At the hub of a swinging needle arm, a PTFE tube of 1.6 mm comes down through the hollow shaft and has to turn outwards into the arm, which is open below. This part covers the turn. Datum: the shaft's axis at the arm's underside; x along the arm, z up, in mm.
- Hub above: 27 in diameter.
- Two M3 screws, at y = ±7.5, pass up through this part and the arm into the shaft's flange. Their heads are 1.65 high.
- The tube needs about 5 below the underside to turn without kinking, then rises again into the arm.
- The needle's tip is at z = −10, and test tubes stand just under it. Nothing may hang lower or catch them as the arm swings 130° each way.
- The tube must be replaceable.
- 1,500 a year.

The tube needs 5 of depth and the needle allows less than 10, so the guide is a round cup, 7 deep, which stays 3 above the tip. At 26.5 in diameter it lies within the hub, and being round it shows no corner to the test tubes as it swings.

A 7 mm hole in its 1.5 floor lets the tube down. A slot 2.6 wide runs from the middle out through floor and rim, along the arm. The tube turns in it and rises through it, held sideways but free to find its own bend.

The cup is open below, so a new tube can be seen and guided round. The two screws that hold the arm hold the guide too, with their heads inside the cup.

It is moulded in acetal, which is smooth against the tube and withstands drips of solvent.

The part in FreeCAD (millimetres):

```python
"""Tube guide. Turns the outlet tube from the hollow shaft into the needle arm, here called the carrier.
The arm's underside, z = 0 in the brief, is at z = -12 here (CARRIER_BOTTOM)."""

import math
import FreeCAD as App
import Part
from FreeCAD import Vector

DRAFT = 1
HUB_D = 27
HUB_SCREWS_Y = (-7.5, 7.5)
CARRIER_BOTTOM = -12
GUIDE_FLOOR = 1.5

HEIGHT = 7
bottom = CARRIER_BOTTOM - HEIGHT
floor = CARRIER_BOTTOM - GUIDE_FLOOR
slope = math.tan(math.radians(DRAFT))

# Body, narrowing downwards
outer_r = (HUB_D - 0.5) / 2
guide = Part.makeCone(outer_r - HEIGHT * slope, outer_r, HEIGHT, Vector(0, 0, bottom))

# Pocket from below, narrowing upwards
pocket_r = (HUB_D - 4) / 2
pocket_depth = HEIGHT - GUIDE_FLOOR
pocket = Part.makeCone(pocket_r, pocket_r - pocket_depth * slope, pocket_depth, Vector(0, 0, bottom))
guide = guide.cut(pocket)

# Tube hole through the floor
guide = guide.cut(Part.makeCylinder(7 / 2, GUIDE_FLOOR, Vector(0, 0, floor)))

# Slot for the tube, from the centre out through the wall at +x
slot_bottom = 1.3
slot_top = slot_bottom - HEIGHT * slope
profile = Part.makePolygon([
    Vector(0, -slot_bottom, bottom),
    Vector(0, slot_bottom, bottom),
    Vector(0, slot_top, CARRIER_BOTTOM),
    Vector(0, -slot_top, CARRIER_BOTTOM),
    Vector(0, -slot_bottom, bottom),
])
guide = guide.cut(Part.Face(profile).extrude(Vector(HUB_D, 0, 0)))

# Screw holes
for y in HUB_SCREWS_Y:
    guide = guide.cut(Part.makeCylinder(3.2 / 2, GUIDE_FLOOR, Vector(0, y, floor)))

result = guide.removeSplitter()
Part.show(result)
```
